- Outboard half of a toy robot's right thigh; meets the inboard half on the leg's middle plane.
- Datum: the hip axis in that plane.
- The inboard half brings 2.6 mm screws at 15 ahead/3 below, 17 ahead/39 below, 6 behind/47 below, and on the knee axis, 78 mm below. Its posts there take the tips of this half's bosses, 5.4 mm across and 1 mm long.
- Boot: a tongue of 26 mm radius about the knee, reaching 16 mm outboard, with a 9 mm bore from 11 to 16 mm.
- Link: a 12 mm eye on the pelvis, 21 mm behind the hip, reaching 9 mm inboard and outboard. The thigh must stop against it at 18° backward; the inboard half's wall has the edge for this.
- Front shield: 3 mm pegs in the middle plane, 43 and 61 mm below.
- Knee cap: 23.6 mm, with a 6.6 × 3.5 mm peg.
- A cover hides the hip screw and a lead plug 11.5 mm below it; both need access from outboard.
- Load: 270 N across this side's knee pivot, when the foot is shoved sideways.
- 100,000 a year; no sliding cores.

Everything opens toward the middle plane or outboard, so one ABS shell, drawn sideways, needs no sliding core. Its walls are 2 mm.

The knee pivot is a post of 8.4 mm at the middle plane, moulded on. The barrel round it is hollow, so its root is the end wall, 26.5 mm out, and the boot's bore bears about halfway along it. Its tip is seated and screwed in the inboard half's like post, which the shove loads the other way. As a beam held at both ends it bears 270 N × 13.5 × 13 / 26.5 mm, or 1,790 N·mm; on a hollow 8.7 mm section that gives some 31 MPa, and ABS yields at about 40 MPa. The post needs that screw: held at its root alone, it would see some 69 MPa. It is cored from both ends, for the screw and for the cap's peg, which also avoids a thick root.

The tongue's slot is 16.4 mm deep with a 26.45 mm radius, so the boot has 0.4 mm of play. Its side leans 3° for the mould, and its rounded edge leaves the shell a full wall.

The rear notch lets the link's eye pass, but this half gives the hip no stop: at 18° its rear wall is some 6 mm clear of the eye. The inboard half gives it: the same notch cuts its wall 7 to 9 mm inboard, where the lower edge, set at 18°, meets the eye. An opening of about 21 × 23 mm under the cover admits driver and plug. The shield's pegs lie in half holes on the parting.

The model, in build123d:

```python
"""Right thigh outer."""

import math
from bisect import bisect
from functools import cache
from itertools import accumulate
from build123d import *

HIP_Z = 178
KNEE_Z = 100
THIGH = HIP_Z - KNEE_Z
LINK_Y = 21  # the link lies this far behind hip and knee
HIP_SWING = 18
WALL = 2
DRAFT, PIN_DRAFT, CORE_DRAFT = 1, 0.7, 0.55
BOND = 0.08  # bond line
LEAD_IN = 0.4
COVE = 0.9  # inside corners between walls
NOTCH_LEAN = 3
SCREW_L = 8
PILOT_D = 2.1
PILOT_MOST = 22
BOSS_D = 5.4
BOSS_TIP = 1
POST_D = 8.4
WELL_D = 5.6
CAP_PEG_D, CAP_PEG_L = 6.6, 3.5
THIGH_ROWS = [(-73, -35, 30, -26.5, 27.5), (-65, -34.5, 30, -23, 24.5), (-50, -33.5, 30.5, -20, 21.5), (-35, -32, 31.5, -23.5, 24.5), (-26, -31, 32, -31, 30),
              (-21, -30, 32, -31, 30.5), (-9, -28, 31, -27, 28), (2, -24, 27, -24, 23.5), (9, -18, 21, -20, 16.5), (14, -9, 12, -16, 8)]
THIGH_SHAPE = [(-1, 0), (-0.98, 0.3), (-0.92, 0.7), (-0.89, 0.8), (-0.82, 0.84), (-0.4, 1), (0.2, 1), (0.6, 0.92), (0.88, 0.68), (0.975, 0.3), (1, 0)]
HIP_FACE = -9
HIP_NOTCH = [(HIP_FACE, 30), (HIP_FACE, -15, 5), (-40, -26.5), (-40, 30)]
KNEE_BARREL = [(12.6, 16.4), (11.8, 28.5)]
THIGH_SCREWS = [(6, -47), (-17, -39), (-15, -3)]
SHIELD_PEGS = (-43, -61)
PEG_D = 3
HIP_OPENING = [(-10, -18, 3), (11, -18, 3), (11, 5, 6), (-10, 5, 6)]
LINK_W = 18
LINK_EYE_D = 12
TONGUE_R = 26
TONGUE_EDGE = COVE + WALL  # the tongue's edge is rounded, so that its slot leaves the thigh a wall


def slope(angle):
    return math.tan(math.radians(angle))


def polar(r, angle):
    return r * math.cos(math.radians(angle)), r * math.sin(math.radians(angle))


def spin(point, angle):
    c, s = polar(1, angle)
    return c * point[0] - s * point[1], s * point[0] + c * point[1]


def rect(x0, x1, y0, y1, r=0):
    return [(x0, y0, r), (x1, y0, r), (x1, y1, r), (x0, y1, r)]


def along(axis, side=1, at=(0, 0), height=0.0):
    """The plane that looks along x, y or z, either way; at holds the two other coordinates."""
    origin = list(at)
    origin.insert("xyz".index(axis), side * height)
    return Plane(origin=tuple(origin), x_dir=(0, 1, 0) if axis == "x" else (1, 0, 0), z_dir=tuple(side * (axis == c) for c in "xyz"))


def smooth(rows, count):
    """Rows at even steps, on curves that pass through the given ones and never overshoot them."""
    steps = [math.hypot(b[0] - a[0], max(abs(v - u) for u, v in zip(a[1:], b[1:]))) for a, b in zip(rows, rows[1:])]
    rates = [[(v - u) / h for u, v in zip(a, b)] for a, b, h in zip(rows, rows[1:], steps)]
    leans = [rates[0], *([2 * p * q / (p + q) if p * q > 0 else 0 for p, q in zip(a, b)] for a, b in zip(rates, rates[1:])), rates[-1]]
    run, out = [0, *accumulate(steps)], []
    for i in range(count):
        s = i * run[-1] / (count - 1)
        k = min(bisect(run, s), len(steps)) - 1
        t, h = (s - run[k]) / steps[k], steps[k]
        out.append([(1 + 2 * t) * (1 - t) ** 2 * a + t * (1 - t) ** 2 * h * p + t * t * (3 - 2 * t) * b + t * t * (t - 1) * h * q
                    for a, b, p, q in zip(rows[k], rows[k + 1], leans[k], leans[k + 1])])
    return out


def shrunk(rows, inset):
    """The rows of a body that lies inset inside theirs on all sides."""
    moved, ways = [], (-1, 1, 1)
    for k, row in enumerate(rows):
        before, after = rows[max(k - 1, 0)], rows[min(k + 1, len(rows) - 1)]
        grow = [way * (v - u) / (after[0] - before[0]) for way, u, v in zip(ways, before[1:], after[1:])]
        mean = sum(grow) / 3
        shift = inset * mean / math.hypot(1, mean)
        moved.append([row[0] + shift, *(v + way * (g * shift - inset * math.hypot(1, g)) for v, way, g in zip(row[1:], ways, grow))])
    ends, caps = (rows[0][0] + inset, rows[-1][0] - inset), []
    for t in ends:
        k = min(max(bisect([r[0] for r in moved], t), 1), len(moved) - 1)
        a, b = moved[k - 1], moved[k]
        caps.append([u + (v - u) * (t - a[0]) / (b[0] - a[0]) for u, v in zip(a, b)])
    return [caps[0], *(r for r in moved[1:-1] if ends[0] + 0.3 < r[0] < ends[1] - 0.3), caps[1]]


def form(rows, shape, axes, side, inset=0.0, facets=False, past=1.0, last_shape=None, count=16, draft=0.0):
    """Half of a sculpted body, lofted through rows (place, from, to, depth on the minus side, depth on the plus side).
    axes names the directions: along, across, out from the parting. It reaches a little past the parting, and its ends lean by the draft."""
    first, last = rows[0][0], rows[-1][0]
    rows = [(*r[:3], abs(r[4 if side > 0 else 3])) for r in rows]
    if not facets:
        rows = smooth(rows, 40)
    if inset:
        rows = shrunk(rows, inset)
    sections = []
    for t, a0, a1, depth in rows if facets else smooth(rows, count):
        share = min(max((t - first) / (last - first), 0), 1)
        unit = [(a + (c - a) * share, b + (d - b) * share) for (a, b), (c, d) in zip(shape, last_shape or shape)]
        poles = [Vector((a0 + a1) / 2 + a * ((a1 - a0) / 2 - b * depth * slope(draft)), b * depth) for a, b in unit]
        for end, near in ((0, 1), (-1, -2)):
            poles[end] += (poles[end] - poles[near]) * ((past + abs(inset) / 4) / poles[near].Y)
        lean = slope(DRAFT) * (1 - 2 * (t - rows[0][0]) / (rows[-1][0] - rows[0][0]))
        points = [Vector(*((t + lean * p.Y, p.X, side * p.Y)[axes.index(c)] for c in "xyz")) for p in poles]
        curve = Edge.make_bspline(points, [0] * 3 + list(range(len(points) - 2)) + [len(points) - 3] * 3, 3)
        sections.append(Wire([curve, Edge.make_line(points[-1], points[0])]))
    return Solid.make_loft(sections, ruled=facets)


def outline(corners, grow=0.0):
    """A closed outline through corners (x, y) or (x, y, radius), moved outward by grow."""
    points = [Vector(c[0], c[1]) for c in corners]
    turning = math.copysign(1, sum(a.cross(b).Z for a, b in zip(points, points[1:] + points[:1])))
    marks = []
    for k, corner in enumerate(corners):
        u, v = (points[k] - points[k - 1]).normalized(), (points[(k + 1) % len(points)] - points[k]).normalized()
        tip = points[k] + Vector(u.Y + v.Y, -u.X - v.X) * (turning * grow / (1 + u.dot(v)))
        bend = math.atan2(u.cross(v).Z, u.dot(v))
        r = max(corner[2] + grow * turning * math.copysign(1, bend), 0.2) if corner[2:] and corner[2] else 0
        lead = r * abs(math.tan(bend / 2))
        marks.append((tip - u * lead, tip + (v - u).normalized() * (r / math.cos(bend / 2) - r), tip + v * lead) if r else (tip,))
    edges = []
    for mark, following in zip(marks, marks[1:] + marks[:1]):
        edges += [Edge.make_three_point_arc(*mark)] if len(mark) > 1 else []
        edges.append(Edge.make_line(mark[-1], following[0]))
    return Wire(edges)


def prism(corners, axis, start, end, draft=DRAFT, grow=0.0):
    """An outline in the two other coordinates, extruded along an axis; it narrows on its way by the draft."""
    plane, way = {"x": (Plane.YZ, 1), "y": (Plane.XZ, -1), "z": (Plane.XY, 1)}[axis]
    narrow = abs(end - start) * slope(draft)
    return Solid.make_loft([plane.offset(way * h).location * outline(corners, g) for h, g in ((start, grow), (end, grow - narrow))], ruled=True)


def turned(profile, plane, closed=True):
    """A profile of (radius, height) revolved about the plane's normal; closed to the axis, or else a ring."""
    points = [(0, profile[0][1])] * (closed and profile[0][0] > 0) + list(profile) + [(0, profile[-1][1])] * (closed and profile[-1][0] > 0)
    section = Face(Wire.make_polygon([(r, 0, h) for r, h in points]))
    return plane.location * Solid.revolve(section, 360, Axis.Z)


def peg(d, start, end, plane, draft=PIN_DRAFT):
    """A round of diameter d at start that narrows toward end by the draft."""
    return turned([(d / 2, start), (d / 2 - abs(end - start) * slope(draft), end)], plane)


def bore(d, start, end, plane, draft=0.0):
    """A hole from start to end, with a lead-in at its mouth."""
    way, r = math.copysign(1, end - start), d / 2
    return turned([(r + LEAD_IN + 0.1, start - way * 0.1), (r, start + way * LEAD_IN), (r - abs(end - start) * slope(draft), end)], plane)


def rounded(solid, axis, side, r=COVE):
    """A solid with the rim of its end face on that side rounded."""
    way = Axis((0, 0, 0), along(axis, side).z_dir)
    end = solid.faces().sort_by(way)[-1]
    return solid.fillet(r, [edge for edge in end.edges() if abs((edge @ 1 - edge @ 0).dot(way.direction)) < 1e-6])


def beyond(axis, side, level=0.0):
    """All that lies past the parting of the half on that side."""
    return prism(rect(-300, 300, -300, 300), axis, side * level, -side * 90, 0)


def reach(body, plane):
    """How far it is from the plane's origin to the far face of a body."""
    return max(plane.to_local_coords(point).Z for point, _ in body.find_intersection_points(Axis(plane.origin, plane.z_dir)))


def hollow(skin, room, axis, side, standing=()):
    """A half shell: the skin less its room, in which posts and ribs stand, cut off at the parting."""
    with BuildPart() as space:
        add(room)
        if standing:
            add(list(standing), mode=Mode.SUBTRACT)
    with BuildPart() as shell:
        add(skin)
        add(space.part, mode=Mode.SUBTRACT)
        add(beyond(axis, side), mode=Mode.SUBTRACT)
        proud = [s for s in standing if along(axis, side).to_local_coords(s).bounding_box().min.Z < -0.01]
        if proud:
            add([s & beyond(axis, side) for s in proud])
    return shell.part


def boss(plane, tip=BOSS_TIP):
    """Stands on the plane's side of a joint and takes the thread."""
    return peg(BOSS_D, -tip, 70, plane, -PIN_DRAFT)


def tap_hole(start, end, plane):
    return bore(PILOT_D, start, end, plane, CORE_DRAFT)


def pilot(plane, room, tip=BOSS_TIP, short=0.3):
    """Cores a boss down to the wall that it stands on."""
    return tap_hole(-tip, min(reach(room, plane) - short, PILOT_MOST - tip), plane)


def cap_seat(plane, face):
    """For a cap's peg."""
    r = CAP_PEG_D / 2 + BOND
    return turned([(r + LEAD_IN, face + 0.1), (r, face - LEAD_IN), (r - 0.05, face - CAP_PEG_L - 0.5)], plane)


def cap_socket(plane, face):
    """A cap's seat that goes on as a core, to near the end of the screw's hole from the other side."""
    r, floor = WELL_D / 2, face - CAP_PEG_L - 0.5
    core = [peg(2 * r, floor + 0.1, SCREW_L + 1.5, plane, DRAFT)] if floor > SCREW_L + 2 else []
    return [cap_seat(plane, face), *core]


@cache
def thigh_form(side, inset=0.0):
    return form(THIGH_ROWS, THIGH_SHAPE, "zyx", side, inset, count=24)


@cache
def thigh_body(side, inset=0.0):
    (r0, x0), (r1, x1) = KNEE_BARREL
    with BuildPart() as body:
        add(thigh_form(side, inset))
        if inset:
            fillet(body.faces().sort_by(Axis.Z)[0].edges().filter_by(GeomType.LINE, reverse=True), COVE)
        if side < 0:
            add(prism(HIP_NOTCH, "y", -50, 50, 0, inset), mode=Mode.SUBTRACT)
            if inset:
                fillet(body.edges(Select.NEW).filter_by(GeomType.LINE, reverse=True), COVE)
        barrel = turned([(r0 - inset, x0 - inset), (r1 - inset, x1 - inset)], along("x", side, (0, -THIGH)))
        add(rounded(barrel, "x", side) if inset else barrel)
    return body.part


def thigh_openings(side):
    """The slot for the boot's tongue, the notch for the link's knuckle, whose lower edge is the hip's stop in the inboard half, and the shield's peg holes."""
    knee = rounded(peg(2 * TONGUE_R + 0.9, KNEE_BARREL[0][1], -3, along("x", side, (0, -THIGH)), -NOTCH_LEAN), "x", side, TONGUE_EDGE)
    edge = [spin((y, 0.15 - LINK_EYE_D / 2), -HIP_SWING) for y in (LINK_Y - 6.5, 45)]
    notch = [(*edge[0], 2), edge[1], (45, 25), (LINK_Y - 12, 25)]
    depth = LINK_W / 2 + 1 if side > 0 else -HIP_FACE + 1
    knuckle = prism(notch, "x", side * depth, -side, -NOTCH_LEAN, -0.07)
    return [knee, knuckle, *(peg(PEG_D + 2 * BOND, 26, 40, along("y", -1, (0, z)), 0) for z in SHIELD_PEGS)]


@cache
def make_left_thigh_outer():
    room, knee = thigh_body(1, WALL), along("x", 1, (0, -THIGH))
    screws = [along("x", 1, at) for at in THIGH_SCREWS]
    with BuildPart() as half:
        add(hollow(thigh_body(1), room, "x", 1, [boss(p) for p in screws]))
        add(thigh_openings(1), mode=Mode.SUBTRACT)
        add([peg(POST_D, 0, KNEE_BARREL[1][1] - 1, knee, -PIN_DRAFT), peg(BOSS_D, 0, -BOSS_TIP, knee)])
        add([*(pilot(p, room) for p in screws), tap_hole(-BOSS_TIP, SCREW_L, knee)], mode=Mode.SUBTRACT)
        add(cap_socket(knee, KNEE_BARREL[1][1]), mode=Mode.SUBTRACT)
        add(prism(HIP_OPENING, "x", 15, 40, -PIN_DRAFT), mode=Mode.SUBTRACT)
    return half.part


piece = make_left_thigh_outer()

with BuildPart() as other:
    add(piece.mirror(Plane.YZ))

result = other.part
```
